Six small servos move a robot's head through rods. Design the arm between servo and rod; the same arm should serve servos that point left and right.

The servo's disc is 16 across and 3 thick, with four through pilots for 2 mm screws on a circle of 12, at 45° to the arm. It has no key. To set the arm while the servo's zero is stored, a pin must go through it into a case hole 1.6 wide, 8 to the side of the shaft and 7.5 above it. At 40 from the shaft the arm carries a ball stud with a 5 mm foot, tapped M2.5, on the servo's side; the ball's centre is 5.5 behind the arm's face. The body's wall leaves 7 mm outward from the disc's face, and a screw boss leaves 5.3 where a lowered arm's tip passes it. The servos stand in pairs with their shafts 20 apart, so two arms turn side by side.

The servo stalls at 0.52 N m. With six to a robot, that makes 60,000 a year, used indoors.

At 60,000 a year a flat blank from a progressive die is the cheapest arm, and a flat, symmetrical one serves both hands. I take 5052 aluminium, 2.5 thick: a 5 mm screw then has 2.5 of thread in the 3 mm disc and stops short of the case.

The hub is 19 across, so the screw heads lie fully on it and it clears the next arm's hub by 1. The tip is 8 across, a rim of 1.5 round the ball's foot. Straight flanks join the two. At stall a rod square to the arm pushes with 0.52 / 0.04 = 13 N, 6.75 from the arm's mid-plane. That twists the arm with 88 N mm; the two strips of 2.6 × 2.5 beside the tip's hole share it at about 13 MPa of shear, and 5052-H32 yields in shear at about 110. Nearer the arm's line the rod pushes harder and also bends the arm: at 10° from it, 13 / tan 10° = 74 N along the arm give about 100 MPa across the tip's hole, where the sheet yields at about 190. At 5° it would yield, so the controller must keep arm and rod from coming that near to one line. Short of that, strength decides nothing.

The setting hole lies on the centreline at √(8² + 7.5²) = 10.97, where it meets the case's hole on either hand. The pin is stepped, 2 in the arm and 1.6 in the case; a plain 1.6 pin would leave the arm 1° of play each way. At 2 mm the setting hole is smaller than the sheet is thick, and so are the four screw holes at 2.3, so all five punches need good guidance. The blanks are tumbled and anodised.

CAD program (OpenSCAD, mm):

```openscad
// Crank.

$fn = 96;

CLEAR = 2.8;
SMALL_CLEAR = 2.3;
SERVO_HOLES = [for (y = [7.5, -22.5], x = [-8, 8]) [x, y]];  // on 16 x 30
DISC_PCD = 12;
DISC_SEAT = 2.5;
CRANK_L = 40;
CRANK_HUB = 19;
CRANK_TIP = 8;
CRANK_BORE = 4;
SETTING_HOLE = 2;  // a pin through it into the case's outer top hole sets the crank while its zero is stored

function around(radius, angles) = [for (a = angles) radius * [cos(a), sin(a)]];

DISC_SCREWS = around(DISC_PCD / 2, [45, 135, 225, 315]);

module crank_outline() {
    hull() {
        circle(d = CRANK_HUB);
        translate([CRANK_L, 0]) circle(d = CRANK_TIP);
    }
}

CRANK_HOLES = [
    [0, 0, CRANK_BORE],
    [CRANK_L, 0, CLEAR],
    [round(norm(SERVO_HOLES[0]) * 100) / 100, 0, SETTING_HOLE],
    for (p = DISC_SCREWS) [p[0], p[1], SMALL_CLEAR]
];

module crank() {
    linear_extrude(DISC_SEAT)
        difference() {
            crank_outline();
            for (h = CRANK_HOLES)
                translate([h[0], h[1]]) circle(d = h[2]);
        }
}

crank();
```
